- Closes the back of a servo motor, carries the rear bearing and houses the encoder.
- Datum: axis and front face (against the housing), seen from the front; angles from the right.
- Housing: bore 56 H6; M3 threads on a 62 mm circle at 60°, 150°, 240° and 330°; a 2 mm dowel at (16.2, -26.5). It earths the shield through the bare front face and the screws.
- Bearing 28 × 8, from 3 in front to 5 behind, free to slide; a wave washer 1.4 high pushes it with up to 47 N. Radial load 97 N.
- Rotor: a 36 mm disc turns 4.5 in front; the shaft's end carries the encoder magnet in a 10 mm holder, which reaches to 8.8 behind.
- Stator potting, with a 37 mm bore: reaches to 3.6 in front, within a 50 mm circle to 2.2, and over the phase cores, 9 wide at the top, to 2.7.
- Encoder board: 37 mm disc, front face 11.2 behind, screw holes at 90°, 230°, 345° and locating holes at 30°, 200° on a 32 mm circle.
- Cover: meets the shield 17 behind, with a 46.6 mm spigot, 3 long, in a 46 × 1.5 O-ring; M3 screws at (-24.5, 25.5), (-26, -15.5), (10.5, -26.3) and (26, 15.5).
- Encoder outlet: seat 32 above the axis, 20 to the left, its middle 9.5 behind; a plug 5 × 2.8 must pass from it to the board. Four M2 screws round its middle, 15 apart across and 10 along the axis; an 11 × 1 O-ring seals on the seat.
- Otherwise within 60 mm square. IP65, about 100 °C.
- 50,000 a year.

Bearing, encoder room and outlet seat meet in one piece, only 17 mm deep behind its front face, which suits an A380 die casting. The front face, the 55.97 mm spigot and the bearing seat are turned in one holding, so the bearing follows the housing's bore.

The bearing has 0.015 mm of play to slide. A 1 mm O-ring in a 29.7 mm groove is squeezed by 15% and keeps the ring from creeping.

A block fills one top corner to carry the outlet. The four M3 screws stand in a pinwheel, as the housing's threads do, each in a pocket that opens to the rear, with its seat 9 mm behind the front face. The plug's passage tapers by 2° for its core, from 7.2 × 5.2 mm at the mouth.

Inside, three posts take the board's screws and two take dowels. All five are milled to one height, which sets the distance to the sensor. Powder coating is masked at the fits, on the seats of the four M3 screws and on the whole front face; seats and face must stay bare to earth the shield through the housing.

The part in CadQuery (millimetres):

```python
"""Rear shield. z = 0 is its front face, and z points to the front.

REAR_BEARING_Z and ENCODER_OUTLET_AT count from the motor's mounting face, which lies HOUSING_L in front of that.
"""

import math
import cadquery as cq

FRAME = 60
EDGE = 0.5  # chamfer of turned edges and lead-ins
HOUSING_L = 65
LOBE_W, LOBE_DRAFT, LOBE_R, RECESS_R = 39, 2, 1.5, 5.5  # four flat lobes, with a recess for a bolt at each corner
SEAT_Y = 32
STOCK, FRONT_STOCK, CAST_R = 0.4, 0.8, 0.6  # left on the castings for machining, and the least radius of their corners
SCREW_CIRCLE, SCREW_ANGLE = 62, 60  # the rear shield's four screws stand in a pinwheel, one in each lobe
M3, M3_DRILL, M3_CLEAR = 3, 2.5, 3.4
M2 = 2
M2_DRILL = 1.6
OUTLET_TAP_L, OUTLET_DRILL_L = 3.6, 4.3
DOWEL_D = 2
DOWEL_IN = 3.6
DOWEL_DRILL = 1.8
DOWEL_DRILL_L = 4.3
SHIELD_DOWEL, SHIELD_DOWEL_HOLE = (16.2, -26.5), 2.1  # it clocks the rear shield
REAR_BEARING, REAR_BEARING_Z = (12, 28, 8, 17.1), -70
FLOAT_FIT = 0.015
CREEP_GROOVE_D = 29.7
CREEP_GROOVE_Z = -1.7
CREEP_GROOVE_W = 1.3
WAVE_H = 1.4
SHIELD_L, SHIELD_STRIP, SHIELD_DRAFT = 17, 2.5, 1
BLOCK_X = -10  # the encoder outlet's block fills the top left corner up to here
SCREW_SEAT, POCKET_FROM, WINDOW_H, POCKET_H, POCKET_R = -9, (23.4, 12.2), 8.8, 12, 2
SPIGOT_D, SPIGOT_L, SPIGOT_BORE, SPIGOT_EDGE = 55.97, 3.4, 51, 0.25
SPIGOT_GROOVE_D = 54.4
SPIGOT_GROOVE_Z = 0.2
SPIGOT_GROOVE_W = 1.3
SPIGOT_NOTCH_W, SPIGOT_NOTCH_Z = 10.4, 2.3  # it clears the potting over the phase cores
REAR_HUB_R, REAR_WELL_Z, REAR_HOLE_D = 17.2, -5.5, 13
ROOM_D, ROOM_Z = 46, -8.5  # the encoder's room
COVER_GROOVE_D = 49
COVER_GROOVE_H = 2
COVER_PILOT_D, COVER_PILOT_H, COVER_LEAD_IN = 46.9, 3.3, 0.3
PRY_W, PRY_IN, PRY_H = 6, 2.5, 1  # notches above and below for a blade, to lift the cover
POST_AT, POST_D, POST_H = 16, 5, 2.7
POST_ANGLES, DOWEL_POST_ANGLES = (90, 230, 345), (200, 30)  # three screws hold the encoder board, and two dowels locate it
POST_TAP_L, POST_DRILL_L = 4.6, 5.4
PASSAGE_X, PASSAGE_Z, PASSAGE_END, PASSAGE_DRAFT = -18.5, -10.6, 8, 2
PASSAGE_W, PASSAGE_L, PASSAGE_R = 7.2, 5.2, 2  # at its mouth; the encoder lead's plug passes through
COVER_SCREWS = ((-24.5, 25.5), (-26, -15.5), (10.5, -26.3), (26, 15.5))
COVER_TAP_L, COVER_DRILL_L = 7, 8.5
SAVER_AT, SAVER_D, SAVER_Z = (26.5, 16.2), 3.6, -6.5  # cored pockets in the thick lobe corners
ENCODER_OUTLET_AT = (-20, SEAT_Y, -74.5)
ENCODER_SCREWS = (15, 10)


def slope(degrees):
    return math.tan(math.radians(degrees))


def polar(radius, degrees):
    return radius * math.cos(math.radians(degrees)), radius * math.sin(math.radians(degrees))


def at_height(z):
    return cq.Workplane("XY", origin=(0, 0, z))


def rounded_polygon(points):
    """A polygon from (x, y) or (x, y, corner radius)."""
    corners = [p[:2] for p in points]
    sketch = cq.Sketch().polygon(corners + corners[:1])
    for p in points:
        if len(p) > 2:
            sketch = sketch.reset().vertices(cq.selectors.NearestToPointSelector((p[0], p[1], 0))).fillet(p[2])
    return sketch.reset()


def rounded_rect(width, height, radius):
    return cq.Sketch().rect(width, height).vertices().fillet(radius).reset()


def section(*points):
    """A half section from (radius, z) or (radius, z, corner radius), ready to revolve about z."""
    return cq.Workplane("XZ").placeSketch(rounded_polygon(points))


def drafted(sketch, start, end, angle, radius):
    """An outline carried up from start to end, its sides leaning in by angle, and its far edges rounded."""
    return at_height(start).placeSketch(sketch).extrude(end - start, taper=angle).faces(">Z").edges().fillet(radius)


def tapped_hole(thread, thread_l, drill, drill_l):
    """A blind tapped or reamed hole from z = 0 down, with the drill's 140 degree point."""
    return section(
        (0, 1), (thread / 2, 1), (thread / 2, -thread_l), (drill / 2, -thread_l),
        (drill / 2, -drill_l), (0, -drill_l - drill / 2 * slope(20)),
    ).revolve()


SHIELD_SCREWS = [polar(SCREW_CIRCLE / 2, SCREW_ANGLE + 90 * k) for k in range(4)]
POSTS, DOWEL_POSTS = ([polar(POST_AT, a) for a in angles] for angles in (POST_ANGLES, DOWEL_POST_ANGLES))


def outlet_screws(at, pitch):
    """Where an outlet's four screws enter its seat."""
    return [(at[0] + i * pitch[0] / 2, at[1], at[2] + k * pitch[1] / 2) for i in (-1, 1) for k in (-1, 1)]


def lobed_outline(block_top=None, inset=0.0):
    """The body's section. With block_top, the top left recess is filled by the encoder outlet's block.

    With inset, all its sides lie that much further in.
    """
    half, lobe = FRAME / 2, LOBE_W / 2
    root = (lobe + half * slope(LOBE_DRAFT)) / (1 + slope(LOBE_DRAFT))
    corners = [[(half, lobe, LOBE_R), (root, root, RECESS_R), (lobe, half, LOBE_R)]]
    for _ in range(3):
        corners.append([(-y, x, r) for x, y, r in corners[-1]])
    if block_top:
        corners[1] = [(BLOCK_X, half, 1), (BLOCK_X, block_top, 0.8), (-half, block_top, 1.2)]
    points = [p for corner in corners for p in corner]
    moved = []
    for before, (x, y, r), after in zip(points[-1:] + points[:-1], points, points[1:] + points[:1]):
        a = cq.Vector(x - before[0], y - before[1], 0).normalized()
        b = cq.Vector(after[0] - x, after[1] - y, 0).normalized()
        turn = a.cross(b).z  # positive at outer corners, whose radius shrinks
        moved.append((x + (b.x - a.x) * inset / turn, y + (b.y - a.y) * inset / turn, r - math.copysign(inset, turn)))
    return rounded_polygon(moved)


def cast_pilot(d, high):
    """A pilot on a casting's front face, with its stock, draft and root radius."""
    r = d / 2 + STOCK
    return section(
        (0, 0), (r + 1, 0), (r + 1, FRONT_STOCK), (r + 0.15, FRONT_STOCK, CAST_R), (r, high + STOCK), (0, high + STOCK)
    ).revolve()


def passage_pin(top):
    """The tapered passage from the encoder outlet's seat down into the encoder's room."""
    grown = (top - SEAT_Y) * slope(PASSAGE_DRAFT)
    return (
        cq.Workplane("XZ", origin=(PASSAGE_X, top, PASSAGE_Z))
        .placeSketch(rounded_rect(PASSAGE_W + 2 * grown, PASSAGE_L + 2 * grown, PASSAGE_R + grown))
        .extrude(top - PASSAGE_END, taper=PASSAGE_DRAFT)
    )


BEARING_FLOOR = REAR_BEARING_Z + HOUSING_L - WAVE_H


def encoder_room():
    return section(
        (0, ROOM_Z), (ROOM_D / 2 - 0.5, ROOM_Z, 1), (ROOM_D / 2 + 0.05, -SHIELD_L - STOCK), (0, -SHIELD_L - STOCK)
    ).revolve()


def shield_casting():
    rear, seat_r, hole_r = -SHIELD_L - STOCK, REAR_BEARING[1] / 2, REAR_HOLE_D / 2
    casting = at_height(FRONT_STOCK).placeSketch(lobed_outline()).extrude(-FRONT_STOCK - SHIELD_STRIP)
    block_top, body_l = SEAT_Y + STOCK + 0.2, -SHIELD_STRIP - rear
    body = (
        at_height(-SHIELD_STRIP)
        .placeSketch(
            lobed_outline(block_top),
            lobed_outline(block_top, body_l * slope(SHIELD_DRAFT)).moved(cq.Location(cq.Vector(0, 0, -body_l))),
        )
        .loft(ruled=True)
    )
    casting = casting.union(body)

    # the four pockets for the shield's screws; the left one is roofed by the block, and so forms a window
    for k in range(4):
        high = WINDOW_H if k == 0 else POCKET_H
        pocket = (
            drafted(rounded_rect(10 + 0.6, high + 0.6, POCKET_R + 0.3), rear, SCREW_SEAT, 2, 0.4)
            .translate((-POCKET_FROM[0] - 5, POCKET_FROM[1] + high / 2, 0))
            .rotate((0, 0, 0), (0, 0, 1), 90 * k)
        )
        casting = casting.cut(pocket)
    casting = casting.union(cast_pilot(SPIGOT_D, SPIGOT_L))

    # the well round the hub, the cored bearing seat and the encoder's room
    front = SPIGOT_L + STOCK
    well = section(
        (SPIGOT_BORE / 2, front), (SPIGOT_BORE / 2 - 0.5, REAR_WELL_Z, 1), (REAR_HUB_R + 0.5, REAR_WELL_Z, 1), (REAR_HUB_R, front)
    ).revolve()
    seat = section(
        (0, front), (seat_r - 0.25, front), (seat_r - 0.8, BEARING_FLOOR + STOCK, CAST_R),
        (hole_r, BEARING_FLOOR + STOCK), (hole_r + 0.3, ROOM_Z), (0, ROOM_Z),
    ).revolve()
    casting = casting.cut(well).cut(seat).cut(encoder_room())

    spigot_notch = (
        at_height(SPIGOT_NOTCH_Z)
        .center(0, SPIGOT_D / 2)
        .rect(SPIGOT_NOTCH_W, 9)
        .extrude(front - SPIGOT_NOTCH_Z, taper=-15)
    )
    casting = casting.cut(spigot_notch)
    notch = drafted(rounded_rect(PRY_W, 2 * PRY_IN, 1), rear, PRY_H - SHIELD_L, 8, 0.4)
    for y in (-FRAME / 2, FRAME / 2):
        casting = casting.cut(notch.translate((0, y, 0)))

    posts = at_height(ROOM_Z).pushPoints(POSTS + DOWEL_POSTS).circle(POST_D / 2 + 0.25).extrude(-POST_H - STOCK, taper=3)
    casting = casting.union(posts).cut(passage_pin(SEAT_Y + 1))

    x, y = SAVER_AT
    savers = (
        at_height(FRONT_STOCK)
        .pushPoints([(x, y), (-y, x), (-x, -y)])
        .circle(SAVER_D / 2)
        .extrude(SAVER_Z - FRONT_STOCK, taper=3.5)
    )
    dowel_saver = at_height(rear).pushPoints([SHIELD_DOWEL]).circle(SAVER_D / 2).extrude(FRONT_STOCK - SAVER_Z, taper=3.5)
    cover_cores = at_height(rear).pushPoints(COVER_SCREWS).circle(M3_DRILL / 2).extrude(COVER_TAP_L, taper=2)
    return casting.cut(savers).cut(dowel_saver).cut(cover_cores)


spigot_r, groove_r, seat_r = SPIGOT_D / 2, SPIGOT_GROOVE_D / 2, (REAR_BEARING[1] + FLOAT_FIT) / 2
groove_end = SPIGOT_GROOVE_Z + SPIGOT_GROOVE_W
shield = shield_casting()

# turned in one holding: face, spigot and bearing seat, each with its O-ring groove
turned = section(
    (0, BEARING_FLOOR), (seat_r, BEARING_FLOOR), (seat_r, SPIGOT_L - EDGE), (seat_r + EDGE, SPIGOT_L),
    (spigot_r - SPIGOT_EDGE, SPIGOT_L), (spigot_r, SPIGOT_L - SPIGOT_EDGE),
    (spigot_r, groove_end), (groove_r, groove_end), (groove_r, SPIGOT_GROOVE_Z), (spigot_r, SPIGOT_GROOVE_Z),
    (spigot_r, 0), (FRAME, 0), (FRAME, SPIGOT_L + 1), (0, SPIGOT_L + 1),
).revolve()
shield = shield.cut(turned)
shield = shield.cut(at_height(CREEP_GROOVE_Z).circle(CREEP_GROOVE_D / 2).extrude(CREEP_GROOVE_W))

# milled from the rear: face, seat of the cover's O-ring, pilot for its spigot, tops of the posts
shield = shield.cut(at_height(-SHIELD_L).rect(2 * FRAME, 2 * FRAME).extrude(-2))
cover_seat = section(
    (0, -SHIELD_L), (COVER_GROOVE_D / 2 + COVER_LEAD_IN, -SHIELD_L), (COVER_GROOVE_D / 2, COVER_LEAD_IN - SHIELD_L),
    (COVER_GROOVE_D / 2, COVER_GROOVE_H - SHIELD_L), (COVER_PILOT_D / 2, COVER_GROOVE_H - SHIELD_L),
    (COVER_PILOT_D / 2, COVER_PILOT_H - SHIELD_L), (0, COVER_PILOT_H - SHIELD_L),
).revolve()
shield = shield.cut(cover_seat)
shield = shield.cut(at_height(ROOM_Z - POST_H).circle(POST_AT + POST_D).extrude(-1))

shield = shield.cut(cq.Workplane("XY", origin=(0, SEAT_Y + 1, -SHIELD_L / 2)).box(FRAME + 2, 2, SHIELD_L + 2))
shield = shield.cut(at_height(0).pushPoints(SHIELD_SCREWS).circle(M3_CLEAR / 2).extrude(SCREW_SEAT - 1))
shield = shield.cut(at_height(0).pushPoints([SHIELD_DOWEL]).circle(SHIELD_DOWEL_HOLE / 2).extrude(-SHIELD_L))

for places, z, sizes in (
    (COVER_SCREWS, -SHIELD_L, (M3, COVER_TAP_L, M3_DRILL, COVER_DRILL_L)),
    (POSTS, ROOM_Z - POST_H, (M2, POST_TAP_L, M2_DRILL, POST_DRILL_L)),
    (DOWEL_POSTS, ROOM_Z - POST_H, (DOWEL_D, DOWEL_IN, DOWEL_DRILL, DOWEL_DRILL_L)),
):
    hole = tapped_hole(*sizes).rotate((0, 0, 0), (1, 0, 0), 180)
    for x, y in places:
        shield = shield.cut(hole.translate((x, y, z)))

outlet_hole = tapped_hole(M2, OUTLET_TAP_L, M2_DRILL, OUTLET_DRILL_L).rotate((0, 0, 0), (1, 0, 0), -90)
for x, y, z in outlet_screws(ENCODER_OUTLET_AT, ENCODER_SCREWS):
    shield = shield.cut(outlet_hole.translate((x, y, z + HOUSING_L)))

result = shield
```
